An upright shaft links a gearmotor to the pinion that opens a lifter's legs. Heights count from the pinion's lower face.

1. The pinion is 60 mm high, with a 45 mm bore and a 14 x 9 mm key 50 mm long. A 3 mm guard disc lies on top of it.
2. Two bearing units with 50 mm bores are centred at 172 and 275 mm.
3. The gearmotor's hollow shaft, 50 mm bore, reaches from 325 to 503 mm and takes a 14 x 9 mm key 100 mm long.
4. Torque is limited to 450 N m. If one leg jams, the pinion also pushes sideways with 8.9 kN.
5. The pinion and lower bearing are fitted first. The upper bearing and the gearmotor then slide on from above, and the long key goes in last.
6. Pinion and gearmotor must be held endways. 12 a year.

Assembly from above settles the shape: everything over the pinion must be one diameter. The shaft is 49.96 mm from the guard disc to the top and 44.96 mm below, and the step is the shoulder against which disc and pinion are clamped. The thinner end is 62 mm long, 1 mm less than the height of pinion and disc: at the full 63 mm the washer could land on the shaft's end and leave them loose.

A jam bends it most at the lower bearing: 8.9 kN x 142 mm = 1.26 kN m, or 103 MPa at 50 mm. Torsion in the 45 mm end, counted on the 39.5 mm left by the keyway, is 37 MPa. Tempered 42CrMo4 carries both with a wide margin and resists fretting under the keys.

The lower key seat is closed. The upper one runs out through the end, so that its key can be pushed in after the gearmotor is on. Both ends are tapped M10, 22 mm deep, for a screw and washer.

It is turned from bright bar, 502 mm long, then the key seats are milled and the seats ground for an easy sliding fit.

The part in OpenSCAD (millimetres):

```openscad
// Pinion shaft, upright along z. The pinion's lower face, from which the brief counts heights, lies at z = 1498.

$fn = 96;
eps = 0.01;

RAIL_H = 100;
RAIL_Z = 1205;
RAIL_TOP = RAIL_Z + RAIL_H;
STRIP_T = 10;
LINING_T = 12;
SHIM_T = 3;  // each shim is picked at assembly to set its slideway's play
PAD_T = LINING_T + SHIM_T;
RUNNER_H = 150;
RUNNER_Z = RAIL_TOP + STRIP_T + PAD_T;
RUNNER_TOP = RUNNER_Z + RUNNER_H;
WEB_T = 12;
CEILING = 1680;
GIRDER_TOP = CEILING + WEB_T;
OPEN_FACE = 60;
SEAT_T = 20;
RACK_Z = RUNNER_TOP + SEAT_T;
PINION_Z = RACK_Z - 2;  // the racks' tips rise when an empty leg leans on its pads
DRIVE_T = 15;
PILLAR_H = 88;
SHELF_Z = GIRDER_TOP + DRIVE_T + PILLAR_H;
SHELF_TOP = SHELF_Z + DRIVE_T;
TORQUE_ARM_T = 8;
GEARBOX_Z = SHELF_TOP + 5 + TORQUE_ARM_T;
GEARBOX_H = 178;
SHAFT_D = 50;
SHAFT_SEAT = 45;
SHAFT_PLAY = 0.04;
SHAFT_Z = [PINION_Z + 1, GEARBOX_Z + GEARBOX_H];  // the lower end is set back, so that the washer clamps the pinion
// [w, h, depth, length], DIN 6885 A
PINION_KEY = [14, 9, 5.5, 50];
GEARBOX_KEY = [14, 9, 5.5, 100];
PINION_KEY_Z = PINION_Z + OPEN_FACE / 2;
GEARBOX_KEY_Z = SHAFT_Z[1] - GEARBOX_KEY[3] / 2;
GUARD_SHEET = 3;
SHAFT_SHOULDER = PINION_Z + OPEN_FACE + GUARD_SHEET;

low = SHAFT_Z[0];
high = SHAFT_Z[1];
shoulder = SHAFT_SHOULDER;
d = SHAFT_D - SHAFT_PLAY;
seat = SHAFT_SEAT - SHAFT_PLAY;

// Revolves corners [diameter, z] about z.
module turned(profile) {
    rotate_extrude()
        polygon([for (p = profile) [p[0] / 2, p[1]]]);
}

// A blind tapped hole, going up from z = 0.
module tapped(d, depth, pitch) {
    core_d = d - pitch;
    core_depth = depth + 3 * pitch;  // how deep the tap drill goes
    turned([
        [0, -eps], [d, -eps], [d, depth], [core_d, depth],
        [core_d, core_depth], [0, core_depth + 0.6 * core_d / 2]
    ]);
}

module end_holes(ends, d, depth, pitch) {
    translate([0, 0, ends[0]])
        tapped(d, depth, pitch);
    translate([0, 0, ends[1]])
        mirror([0, 0, 1])
            tapped(d, depth, pitch);
}

// Mills a keyway on the +x side of a shaft along z.
module key_seat(key, d, z, length = 0) {
    r = key[0] / 2;
    translate([d / 2 - key[2], 0, 0])
        rotate([90, 0, 90])
            linear_extrude(d / 2 + key[2])
                hull()
                    for (y = [z - key[3] / 2 + r, z + key[3] / 2 + length - r])
                        translate([0, y])
                            circle(r);
}

difference() {
    turned([
        [0, low], [seat - 2, low], [seat, low + 1], [seat, shoulder],
        [d, shoulder], [d, high - 1], [d - 2, high], [0, high]
    ]);
    end_holes(SHAFT_Z, 10, 22, 1.5);
    key_seat(PINION_KEY, SHAFT_SEAT, PINION_KEY_Z);
    key_seat(GEARBOX_KEY, SHAFT_D, GEARBOX_KEY_Z, 20);
}
```
